- Job: joins the shin tube of a leg prosthesis to the upside-down pyramid under its knee. The fitter tilts it on the pyramid and turns the tube for toe-out.
- Datum: centre of the pyramid's dome, distances measured down the tube's axis.
- Pyramid: dome radius 25 mm; four faces that lean out 14 degrees and end 36 mm from the datum. Four M8 x 14 set screws bear square on them, 32.5 mm from the datum and 7.4 mm from the axis.
- Tube: 30 mm outside, 26 mm inside, edge chamfered 0.3 mm. It ends at 40 mm.
- Clamp ring: split, 33 mm bore, from 53 to 67 mm, closed by an M5 screw at 4 N m.
- Load: 2.9 kN along the tube; 140 N m of bending.
- Rain and sweat; 200 a year.

The piece is a receiver at one end and a spring sleeve at the other, all round one axis. I turn it from aluminium 7075 bar, then slit it on the mill.

- **Seat.** It follows the 25 mm dome between 14 and 16.8 mm from the axis. The set screws push on the leaning faces and so pull the seat onto the dome.
- **Body.** It is 40 mm across over a 28 mm bore, which gives the M8 threads a 6 mm wall.
- **Stop.** The tube lands on a shoulder at 40 mm. The bearing ring runs from 14 to 14.7 mm radius, 63 mm²: 2.9 kN makes 46 MPa, far below yield.
- **Sleeve.** It grips 28 mm of tube with a 30.04 mm bore. Its wall is only 1.5 mm under the ring, and one 2 mm slit lets it close. The slit ends 6 mm short of the shoulder, so the stop stays a whole ring.
- **Ring's place.** A step at 53 mm locates the clamp ring.
- **Surface.** Bare 7075 pits in sweat, so I have the piece anodised, 10 µm thick, and sealed, once all cutting is done. Half of the layer grows outward: the bore narrows by only 0.01 mm, to 30.03 mm, and the sleeve's outside grows from 32.96 to 32.97 mm. Tube and ring each keep 0.03 mm of play.

CAD program (CadQuery, mm):

```python
"""Tube clamp, drawn upside down: z runs from the dome's centre down the tube."""

import math
import cadquery as cq


def sin(angle):
    return math.sin(math.radians(angle))


def cos(angle):
    return math.cos(math.radians(angle))


def tan(angle):
    return math.tan(math.radians(angle))


def groove(outer, root, z, width):
    return [(outer, z - width / 2), (root, z - width / 2), (root, z + width / 2), (outer, z + width / 2)]


DOME_R = 25
NECK_R = 6.5
NECK_TOP = 29
FACE_ANGLE = 14  # 15 on the standard; the angle of the stock dovetail cutter
SET_SCREW_D = 8
SET_SCREW_L = 14
SET_SCREW_H = 32.5  # where its tip bears
RECEIVER_R, RECEIVER_BORE_R, SEAT_R, RECEIVER_H = 20, 14, 16.8, 38

RECEIVER_FOOT = math.sqrt(DOME_R**2 - SEAT_R**2)
RECEIVER_HEAD = [(RECEIVER_R - 0.8, RECEIVER_FOOT), (RECEIVER_R, RECEIVER_FOOT + 0.8)]
SET_SCREW_TIP = cq.Vector(NECK_R + (SET_SCREW_H - NECK_TOP) * tan(FACE_ANGLE), 0, SET_SCREW_H)
SET_SCREW_WAY = cq.Vector(cos(FACE_ANGLE), 0, -sin(FACE_ANGLE))

TUBE_D = 30
CLAMP_STOP, CLAMP_BAND, CLAMP_END = 40, 53, 68  # the tube's shoulder, the ring's shoulder, the sleeve's end
CLAMP_R, SLEEVE_R, CLAMP_BORE_R = 18, 16.5, TUBE_D / 2 + 0.02  # as cut; anodising then adds 0.005 to every face
SLIT, SLIT_END = 2, 47
TUBE_CLAMP_OUTSIDE = [*RECEIVER_HEAD, (RECEIVER_R, RECEIVER_H - 2), (CLAMP_R, RECEIVER_H + 3), *groove(CLAMP_R, CLAMP_R - 0.3, RECEIVER_H + 4, 0.7), (CLAMP_R, CLAMP_BAND),
                      (SLEEVE_R - 0.02, CLAMP_BAND), (SLEEVE_R - 0.02, CLAMP_END - 0.4), (SLEEVE_R - 0.4, CLAMP_END)]
TUBE_CLAMP_INSIDE = [(RECEIVER_BORE_R, RECEIVER_FOOT), (RECEIVER_BORE_R, CLAMP_STOP), (CLAMP_BORE_R, CLAMP_STOP), (CLAMP_BORE_R, CLAMP_END - 0.5), (CLAMP_BORE_R + 0.5, CLAMP_END)]

# The turned body, with the dome's seat in its foot
clamp = (
    cq.Workplane("XZ")
    .polyline(TUBE_CLAMP_OUTSIDE + TUBE_CLAMP_INSIDE[::-1])
    .close()
    .revolve(360, (0, 0, 0), (0, 1, 0))
    .cut(cq.Workplane("XY").sphere(DOME_R))
)

# Set screw holes
set_screw = (
    cq.Workplane(cq.Plane(SET_SCREW_TIP + SET_SCREW_WAY * SET_SCREW_L, (0, 1, 0), SET_SCREW_WAY))
    .circle(SET_SCREW_D / 2)
    .extrude(SET_SCREW_L * 0.75, both=True)
)
for k in range(4):
    clamp = clamp.cut(set_screw.rotate((0, 0, 0), (0, 0, 1), 90 * k))

# The slit, through one side of the sleeve
slit = (
    cq.Workplane("YZ", origin=(0, 0, CLAMP_END))
    .slot2D(2 * (CLAMP_END - SLIT_END) + SLIT, SLIT, 90)
    .extrude(-RECEIVER_R)
)

result = clamp.cut(slit)
```
